- Job: stand a belt's tension roller off a leg's side plate, so that it can be shifted and then clamped.
- Datum: the plate's outer face. The plate has a slot 3.2 mm wide and 8.2 long for an M3 screw.
- The roller's 623 bearing begins 2.84 mm out and is 4 wide; its inner ring is 3 x 5.3 mm, and everything outside that ring turns.
- The roller's own lip begins 1.64 mm out and has an 8.6 mm hole.
- The belt pushes the roller sideways with about 50 N, at the bearing's middle.
- The clamped screw pulls with about 1 kN.
- Quantity: 160 a year.

The post is a turned sleeve, 2.84 mm long with a 3.2 mm bore, and has a different job at each end.

On the plate it must bridge a 3.2 mm slot and not tip. A foot 8 mm across does both: the screw's 1 kN, at the 3.7 mm lever that the slot leaves, resists 3,700 N mm, while the belt's 50 N at 4.84 mm asks about 240. At 8 mm it also passes inside the roller's 8.6 mm lip.

At the bearing it may touch only the inner ring, so the last 0.8 mm is necked to 4.8 mm. That small ring is the most loaded face: 1 kN over 10 mm2 is 100 MPa, about a fifth of what 7075-T6 yields at.

The part in CadQuery (millimetres):

```python
"""Roller post. Stands over the slot and bears on the inner ring of the belt's roller."""

import cadquery as cq

PLATE = 2.66
CLEARANCE = {2: 2.2, 2.2: 2.4, 2.5: 2.7, 3: 3.2}  # ISO 273, fine
DRIVE_L = 41
HALF = DRIVE_L / 2
ROLLER_Y = 26
POST_D = 8
POST_NECK = (4.8, 0.8)

FRAME_Y = HALF + PLATE
POST_H = ROLLER_Y - FRAME_Y

result = (
    cq.Workplane("XY")
    .circle(POST_D / 2)
    .circle(CLEARANCE[3] / 2)
    .extrude(POST_H - POST_NECK[1])
    .union(
        cq.Workplane("XY")
        .workplane(offset=POST_H - POST_NECK[1])
        .circle(POST_NECK[0] / 2)
        .circle(CLEARANCE[3] / 2)
        .extrude(POST_NECK[1])
    )
)
```
